- Holds a robot's battery on a removable floor plate, which is raised into the robot from below with the battery on it.
- Datum: centre of the floor opening, at the plate's upper face.
- Plate: flat 5052 aluminium, 2 mm thick; the tray is fixed to it for good.
- Opening that everything on the plate must pass: 374 long, 206 wide, corners of radius 40.
- Battery: 330 × 140 × 148 mm, 9 kg, its centre 15 forward of the datum.
- Two straps cross over the battery. Their feet rest 42 above the plate, each held by an M4 screw at ±68 lengthwise and ±88 across from the battery's centre.
- Shocks of 2 g in any direction.
- Dry inside, some condensation. 100 needed yearly.

The tray must locate 9 kg and still pass the opening. It is cut as a cross from 2 mm 5052-H32 and folded up, so one piece gives a trough, two strap flanges and two end stops. 5052 bends without cracking at a radius of one thickness, and welds to the plate.

The cross shape leaves the four corners empty, where the opening is rounded. The flanges end at ±100 and the stops at 169 from the battery's centre, which leaves 3 mm to the opening at the sides and at the front. The battery has 2 mm of play on every side.

An end stop takes 9 × 9.81 × 2 = 177 N. If all of it acts at the top, 24 mm above the tray's floor, the 70 mm wide stop bends at about 91 MPa. 5052-H32 sheet yields at 130 MPa or more, but beside a weld at as little as 65, so the welds to the plate must stay at least 30 mm from the stops' bends. The flanges carry pressed-in M4 nuts for the straps. A window of 120 × 96 is cut in the floor.

The model, in build123d:

```python
"""Battery tray. The origin is under the battery's centre, at the plate's upper face: 15 forward of the brief's datum. x points forward, z up."""

from build123d import *

CLINCH_HOLE = {4: 5.4, 6: 8.7}
WALL = 2
BATTERY = (330, 140, 148)
CRADLE_H = 42
STRAP_X = 68
STRAP_Y = 88
UNDER = (Align.CENTER, Align.CENTER, Align.MAX)
CUT = Mode.SUBTRACT


def side(y):
    """Sketch plane for (x, z) at y; it extrudes toward -y."""
    return Plane.XZ.offset(-y)


def across(x):
    """Sketch plane for (y, z) at x; it extrudes toward +x."""
    return Plane.YZ.offset(x)


def corners(length, width, z=0):
    return [Pos(a * length / 2, b * width / 2, z) for a in (-1, 1) for b in (-1, 1)]


def outline(points, plane=Plane.XY):
    """A closed sketch through (u, v) or (u, v, corner radius)."""
    if sum(a[0] * b[1] - b[0] * a[1] for a, b in zip(points, [*points[1:], points[0]])) < 0:
        points = points[::-1]
    with BuildSketch(plane) as sketch:
        Polygon(*[p[:2] for p in points], align=None)
        for u, v, radius in (p for p in points if len(p) == 3):
            fillet(sketch.vertices().sort_by_distance((u, v, 0))[0], radius)
    return sketch.sketch


def turn_at(a, b, c):
    return 1 if (b[0] - a[0]) * (c[1] - b[1]) > (b[1] - a[1]) * (c[0] - b[0]) else -1


def inset(line, by):
    """The line moved to its left, with its corner radii."""
    ways = [(Vector(*b[:2]) - Vector(*a[:2])).normalized() for a, b in zip(line, line[1:])]
    lefts, moved = [Vector(-w.Y, w.X) for w in ways], []
    for k, p in enumerate(line):
        a, b = lefts[max(k - 1, 0)], lefts[min(k, len(lefts) - 1)]
        q = Vector(*p[:2]) + (a + b) * (by / (1 + a.dot(b)))
        moved.append((q.X, q.Y, p[2] - by * turn_at(*line[k - 1:k + 2])) if len(p) == 3 else (q.X, q.Y))
    return moved


def bent(line, t):
    """The line with an inside radius of one thickness at each corner that has none of its own."""
    middle = [b if len(b) == 3 else (*b, 2 * t if turn_at(a, b, c) > 0 else t) for a, b, c in zip(line, line[1:], line[2:])]
    return [line[0], *middle, line[-1]]


def strip(line, t, plane):
    """Section of a bent sheet: the metal lies left of the line."""
    return outline(bent(line, t) + inset(bent(line, t), t)[::-1], plane)


def window(u0, u1, v0, v1, radius, plane=Plane.XY):
    with BuildSketch(plane) as sketch:
        with Locations(((u0 + u1) / 2, (v0 + v1) / 2)):
            RectangleRounded(abs(u1 - u0), abs(v1 - v0), radius) if radius else Rectangle(abs(u1 - u0), abs(v1 - v0))
    return sketch.sketch


def drill(places, d, depth):
    with Locations(*places):
        Cylinder(d / 2, depth, align=UNDER, mode=CUT)


y, x = BATTERY[1] / 2 + 2 * WALL, BATTERY[0] / 2 + 2 * WALL
with BuildPart() as tray:
    extrude(strip([(-STRAP_Y - 12, CRADLE_H - WALL), (-y, CRADLE_H - WALL), (-y, 0), (y, 0), (y, CRADLE_H - WALL), (STRAP_Y + 12, CRADLE_H - WALL)], WALL, across(0)), STRAP_X + 16, both=True)
    extrude(strip([(-x, 26), (-x, 0), (x, 0), (x, 26)], WALL, side(0)), 35, both=True)  # end stops
    extrude(window(-60, 60, -48, 48, 12), WALL, mode=CUT)
    drill(corners(2 * STRAP_X, 2 * STRAP_Y, CRADLE_H), CLINCH_HOLE[4], WALL)

result = tray.part
```
